We need the front cover for the lower half of a wafer-pod opener: it hides controls and a lift from operators, and comes off forward with a tool. Datum: the machine's wall plate, middle, lower edge; mm.

Six pillars, 18 high with M4 threads, stand on the wall plate at ±225, at heights 215, 445 and 675. The equipment behind reaches 180 to each side and 300 forward, with front corners rounded to 22. The wall plate is 472 wide. A stage 366 wide begins above at 701.5 and reaches 471 forward, and its sides should run on in line. A foot plate shows below 48.

A clear pane, 220 x 60, goes on the front with M3 screws at ±90 and ±25.5 around a point 36.5 right and 578 up; a gauge is read through it, whose display lies 51 to 75 right, 587 to 604 up and 294.5 forward. Clean-room air, wiped with alcohol, no load but hands. 400 a year.

One sheet of DC01, 1.2 mm, does it: laser cut, folded, and powder coated against wiping. The flat blank is a little over a metre wide, and the cover weighs about 6.5 kg, which one person can lift off.

The body is 366 mm wide to continue the stage's sides, and 305 deep, which leaves 3.8 mm before the equipment. Its front corners are rolled to 30 mm outside, so they follow the equipment's rounded corners.

At the back the sheet turns outward into two wings that lie on the pillars, and ends in short returns that stop 0.5 mm off the wall plate and hide the gap. The six holes are 5 mm for M4, which takes up folding errors.

It runs from 48 to 701 high, leaving a 0.5 mm seam under the stage. The window is 202 x 41 mm, so the pane laps it by at least 9 mm all round. Four holes take clinch nuts, because 1.2 mm is too thin for an M3 thread.

The window, the pane and its four holes have their middle 598 high, 20 mm above the point in the brief. At 578 the window would end at 598.5, which hides the top 5.5 mm of the 17 mm display from straight ahead, and the top 11 mm from an eye that looks down at 29 degrees, just under the stage's front edge. That eye needs an opening up to 610, and the window ends at 618.5; so the whole display shows at up to 29 degrees, where the stage begins to hide it. Only this cover holds the pane, so no other piece changes, but the lead engineer has to agree to the new height, since the brief gives 578.

The model, in OpenSCAD:

```openscad
// Lower cover. The origin is the middle of the wall plate's lower edge, at its back;
// the face that carries the pillars is at y = -15, and forward is -y.

$fn = 96;

CLINCH_3 = 4.2;  // hole
SHEET = 1.2;  // covers
SEAM = 0.5;
WIDTH = 472;
BULKHEAD_T = 15;
FACE_Y = -BULKHEAD_T;
STANDOFF = 18;
PANEL_Y = FACE_Y - STANDOFF - SHEET;
COVER_Z = 48;
SEAM_Z = 701;
BODY_X = 183;
COVER_Y = -320;
COVER_R = 30;
PANEL_SCREW_X = 225;
COVER_SCREWS = grid(pair(PANEL_SCREW_X), row(3, 230, 445));
WINDOW_AT = [36.5, 598];  // shows the gauge's whole display to an eye that looks down at up to 29 degrees
WINDOW = [202, 41];
WINDOW_R = 1;
PANE_HOLES = grid(pair(90), pair(25.5));
PANE_SCREWS = [for (p = PANE_HOLES) WINDOW_AT + p];
eps = 0.01;

function grid(us, vs) = [for (u = us, v = vs) [u, v]];
function pair(half, middle = 0) = [middle - half, middle + half];
function row(count, pitch, middle = 0) =
    [for (k = [0 : count - 1]) middle + pitch * (k - (count - 1) / 2)];

function reversed(points) = [for (k = [len(points) - 1 : -1 : 0]) points[k]];
function both_halves(half) =
    concat(half, [for (p = reversed(half)) [-p[0], p[1]]]);

function arc(centre, r, from, to, steps = 24) =
    [for (k = [0 : steps])
        let (a = from + (to - from) * k / steps)
        centre + r * [cos(a), sin(a)]];

// One half of the sheet's line, at depth t from its outer face.
// The flange bends have an inside radius of SHEET.
function skin(t) = concat(
    [[-WIDTH / 2 + t, FACE_Y - SEAM]],
    arc([-WIDTH / 2 + 2 * SHEET, PANEL_Y + 2 * SHEET], 2 * SHEET - t, 180, 270),
    arc([-BODY_X - SHEET, PANEL_Y - SHEET], SHEET + t, 90, 0),
    arc([-BODY_X + COVER_R, COVER_Y + COVER_R], COVER_R - t, 180, 270)
);

module section() {
    polygon(concat(both_halves(skin(0)), reversed(both_halves(skin(SHEET)))));
}

// Cuts an (x, z) shape through the sheet whose front face lies at y.
module through(y) {
    translate([0, y + SHEET + eps, 0])
        rotate([90, 0, 0])
            linear_extrude(SHEET + 2 * eps)
                children();
}

module drill(y, places, d) {
    through(y)
        for (p = places)
            translate(p) circle(d = d);
}

module cover() {
    difference() {
        translate([0, 0, COVER_Z])
            linear_extrude(SEAM_Z - COVER_Z)
                section();
        through(COVER_Y)
            translate(WINDOW_AT)
                offset(r = WINDOW_R)
                    square(WINDOW - 2 * [WINDOW_R, WINDOW_R], center = true);
        drill(COVER_Y, PANE_SCREWS, CLINCH_3);
        drill(PANEL_Y, COVER_SCREWS, 5);
    }
}

cover();
```
